Each of a combat robot's four wheels runs on its own short axle, driven by a chain sprocket. All four should be alike, so that one spare fits anywhere. Four a year.

Datum: the axle's inner end; distances in mm.
- Two ball bearings with 15 mm bores, centred at 42.5 and 117.5; the outer one's ring ends at 123.5.
- The wheel's hub, 32 across, lies between them and is cross-pinned at 62 with a 5 mm spring pin. The wheel's centre is at 86.5.
- The sprocket's 15 mm bore takes a 5 × 5 key. It covers 5.7 to 23.7 on the front axles and 0.3 to 18.3 on the rear ones.
- Torque: up to 24 N m if one wheel has all the grip.
- Landing on a single wheel: 5.4 kN.
- The axle is pushed in from outside, through the bearings and the hub.

Pushing it through two bearings and a hub calls for one plain diameter without shoulders. The hub between the bearings locates it instead. It is ground to 14.96 mm, so that it slides into the 15 mm bores, and chamfered 0.8 mm at both ends. At 123 mm long it ends just inside the outer bearing's ring.

A landing on one wheel gives 98 N m at the wheel's centre, about 300 MPa, and nearly as much stress across the cross hole. Bright-drawn C45 yields at around 500 MPa.

The keyway is the trick that makes all four alike. It is 18 mm long, 3 mm deep and centred 12 mm from the end, so the key reaches 15.3 mm into the sprocket in either position. At 24 N m the key carries 3.2 kN. A 5 mm cross hole at 62 mm takes the wheel's pin.

CAD program (FreeCAD, mm):

```python
"""Axle. Pinned to its wheel, whose hub lies between the bearings' inner rings and so locates it both ways."""

import FreeCAD as App
import Part
from FreeCAD import Vector

AXLE_D, AXLE_PLAY, AXLE_Y, AXLE_L = 15, 0.04, 86, 123
KEY, KEY_SINK, KEY_L, KEY_AT = 5, 3, 18, 12  # DIN 6885 A 5 x 5; from the axle's inner end
HUB_PIN_D = 5
HUB_PIN_Y = 148
Y = Vector(0, 1, 0)


def keyway():
    """The key's round-ended slot, from its floor outwards along Y."""
    y = AXLE_D / 2 - KEY_SINK
    r = KEY / 2
    low, high = KEY_AT - KEY_L / 2 + r, KEY_AT + KEY_L / 2 - r
    a, b = Vector(-r, y, low), Vector(r, y, low)
    c, d = Vector(r, y, high), Vector(-r, y, high)
    outline = Part.Wire([
        Part.Arc(a, Vector(0, y, low - r), b).toShape(),
        Part.LineSegment(b, c).toShape(),
        Part.Arc(c, Vector(0, y, high + r), d).toShape(),
        Part.LineSegment(d, a).toShape(),
    ])
    return Part.Face(outline).extrude(Y * KEY)


axle = Part.makeCylinder((AXLE_D - AXLE_PLAY) / 2, AXLE_L)
axle = axle.makeChamfer(0.8, [e for e in axle.Edges if isinstance(e.Curve, Part.Circle)])
axle = axle.cut(keyway())
axle = axle.cut(Part.makeCylinder(HUB_PIN_D / 2, AXLE_D, Vector(0, -AXLE_D / 2, HUB_PIN_Y - AXLE_Y), Y))

result = axle
Part.show(result)
```
